A rigid splint on the back of the forearm and hand needs a cushion against the skin; 40 a year.

Datum: wrist centre, x to the fingers, y to the thumb side, z out of the back of the forearm; mm. The hand is bent back 15° from it.

- It is glued over the splint's whole inner face, which runs from x −143 to the knuckles at 71, and on along the thumb to 105.
- That face is two quarter ellipses per section. Here are (y, z) of crown, little-finger side, thumb side: x −100: (0, 29.5), (−34.5, −2), (34, −2); x −8: (0, 25.5), (−34, −2), (33.5, −2); x 50: (−5, 35), (−39, 4), (50, −14); x 90: (−8, 40), (−45, 9), (59, −29).
- On the thumb side a connector ledge hangs from the splint below that face. Its hard inner face is flat at y 34.5, from x −143 to −79.5 and down to z −18, and lies 2.5 to 4 mm off the skin at its nearest. At its two ends, x −143 to −137 and −82 to −79.5, it runs down to z −24. Between these ends electrode films pass out under it, at z −21 to −24, and their way must stay free.
- The splint's 3 mm edge must not touch the skin.
- The splint bears on the back of the wrist with 20 N, and the thumb presses on its extension with 15 N. The wrist must not wander.
- Sweat must not soak in.

The cushion has to spread 20 N on the wrist without letting it move, so it is thin: 3.2 mm of polyethylene foam. Closed cells keep sweat out.

The face curves both ways, most of all where the hand widens toward the thumb. Flat sheet laid in cold would tend to crease there, and a crease presses on the skin. The foam is therefore pressed hot between a form of the splint's inner face and a core. It comes out with its final curve and goes into the splint without being stretched.

The outline follows the rim of the curved face and stands 2 mm past it, including the rear edge at x −145. The hard edge then stays behind foam when the arm rolls. On the thumb side, foam that followed this rim alone would end near z −1 and leave at least 17 mm of the connector ledge bare, 2.5 to 4 mm from the skin. The liner therefore runs on down the ledge's inner face, from x −145 to −77.5: to z −26 at the two ends, x −145 to −137 and −82 to −77.5, and to z −20 between them, 1 mm above the electrode films' way out. Where the skin is only 2.5 mm away, the foam gives 0.7 mm. The ledge's foam thins to 1.2 mm at its top, where it runs into the rest. The thickness is otherwise the same everywhere, so the splint's fit carries through to the arm unchanged.

The model, in CadQuery:

```python
"""Liner."""

import math
import cadquery as cq

SHELL_REAR = -143
SHELL_WRAP = 80
SHELL_ROWS = [(-160, 0, 32, -35, -2, 35.5, -2), (-100, 0, 29.5, -34.5, -2, 34, -2), (-50, 0, 27.5, -34, -2, 33.5, -2),
              (-8, 0, 25.5, -34, -2, 33.5, -2), (12, 0, 26.5, -34, -2, 35.5, -4), (30, -2, 30.5, -35, 0, 40, -7),
              (50, -5, 35, -39, 4, 50, -14), (70, -8, 39.5, -43, 8, 56, -21), (90, -8, 40, -45, 9, 59, -29), (120, -8, 32, -45, 4, 63, -42)]
SHELL_RIM = [(-149, -8), (-143, -22), (-136, -34), (-124, -41), (-105, -42), (-76, -41), (-45, -43), (-28, -56), (-12, -78),
             (8, -85), (30, -84), (48, -82), (58, -74), (62, -58), (65, -37), (67, -11), (69, 8), (70, 23), (71, 32), (69, 38), (63, 41),
             (56, 43), (51, 47), (51, 53), (57, 57), (67, 61), (76, 68), (86, 73), (97, 75), (103, 77), (105, 81), (103, 85), (97, 87), (84, 87),
             (60, 89), (30, 90), (0, 88), (-40, 84), (-90, 84), (-122, 84), (-136, 78), (-143, 66), (-149, 52)]
LINER_WALL, LINER_OVERHANG, RIM_POINTS = 3.2, 2, 200
# Connector ledge: y of its inner face, its front end, the films' way out in x, and how far down it runs there and at its two ends
LEDGE_INSIDE, LEDGE_FRONT, FILM_WAY, LEDGE_FOOT, END_FOOT = 34.5, -79.5, (-137, -82), -18, -24
LEDGE_TAPER = (-3, 4, 1.2)  # the ledge's foam thins from z to z, down to this thickness, to pass inside the splint's rim


def between(rows, x):
    """The sizes at x, on smooth curves that pass through the rows and never overshoot them."""
    k = max(0, min(len(rows) - 2, sum(r[0] <= x for r in rows) - 1))

    def slope(j, i):
        rates = [(b[i] - a[i]) / (b[0] - a[0]) for a, b in zip(rows[max(j - 1, 0):j + 1], rows[max(j - 1, 0) + 1:j + 2])]
        return 2 * rates[0] * rates[-1] / (rates[0] + rates[-1]) if rates[0] * rates[-1] > 0 else 0

    a, b = rows[k], rows[k + 1]
    step = b[0] - a[0]
    t = (x - a[0]) / step
    return [(1 + 2 * t) * (1 - t) ** 2 * a[i] + t * t * (3 - 2 * t) * b[i] + t * (1 - t) * step * ((1 - t) * slope(k, i) - t * slope(k + 1, i)) for i in range(1, len(a))]


def shell_section(x, angle):
    """Two quarter ellipses, which run on straight past SHELL_WRAP so that the shell lifts off the arm."""
    crown_y, crown_z, *sides = between(SHELL_ROWS, x)
    side_y, side_z = sides[2:] if angle > 0 else sides[:2]
    turn, past = math.radians(min(abs(angle), SHELL_WRAP)), math.radians(max(abs(angle) - SHELL_WRAP, 0))
    return cq.Vector(x, crown_y + (side_y - crown_y) * (math.sin(turn) + past * math.cos(turn)), side_z + (crown_z - side_z) * (math.cos(turn) - past * math.sin(turn)))


def shell_normal(x, angle):
    return (shell_section(x + 2, angle) - shell_section(x - 2, angle)).cross(shell_section(x, angle + 1) - shell_section(x, angle - 1)).normalized()


def shell_face():
    """The untrimmed face between shell and liner."""
    grid = [[shell_section(x, angle) for angle in range(-108, 109, 9)] for x in range(-160, 121, 10)]
    return cq.Face.makeSplineApprox(grid, tol=0.08, minDeg=3, maxDeg=3)


def trimmed(overhang):
    """The shell's inner face inside its rim, grown by overhang."""
    rim = cq.Edge.makeSpline([cq.Vector(x, angle, 0) for x, angle in SHELL_RIM])
    places = [(p.x, p.y) for p in rim.positions([k / RIM_POINTS for k in range(RIM_POINTS + 1)])]
    points, knife = [shell_section(*place) for place in places], []
    for k, place in enumerate(places):
        normal = shell_normal(*place)
        outward = (points[min(k + 1, RIM_POINTS)] - points[max(k - 1, 0)]).cross(normal).normalized()
        knife.append([points[k] + outward * overhang + normal * reach for reach in (-2, 0, 2)])
    rear = cq.Face.makePlane(400, 400, (SHELL_REAR - 2 * LINER_OVERHANG, 0, 0), (1, 0, 0))
    face = max(shell_face().split(rear).Faces(), key=lambda f: f.Center().x)
    pieces = face.split(cq.Face.makeSplineApprox(knife, tol=0.15, maxDeg=3)).Faces()
    return min(pieces, key=lambda f: f.BoundingBox().xmax)


def ledge_foam():
    """It covers the connector ledge's inner face and leaves the films' way out free. Its top runs into the foam on the curved face."""
    inner, foot, rear = LEDGE_INSIDE - LINER_WALL, END_FOOT - LINER_OVERHANG, SHELL_REAR - LINER_OVERHANG
    start, top, thin = LEDGE_TAPER
    way_out = (
        cq.Workplane("XY", origin=(FILM_WAY[0], LEDGE_INSIDE, foot))
        .box(FILM_WAY[1] - FILM_WAY[0], 3 * LINER_WALL, LEDGE_FOOT - END_FOOT, centered=(False, True, False))
    )
    return (
        cq.Workplane("YZ", origin=(rear, 0, 0))
        .polyline([(inner, foot), (LEDGE_INSIDE, foot), (LEDGE_INSIDE, start), (inner + thin, top), (inner, top)])
        .close()
        .extrude(LEDGE_FRONT + LINER_OVERHANG - rear)
        .cut(way_out)
    )


def make_liner():
    behind = cq.Workplane("YZ", origin=(SHELL_REAR - LINER_OVERHANG, 0, 0)).rect(200, 200).extrude(-20)
    # The face's normal points up, away from the arm
    foam = trimmed(LINER_OVERHANG).thicken(-LINER_WALL)
    return cq.Workplane(obj=foam).cut(behind).union(ledge_foam())


result = make_liner()
```
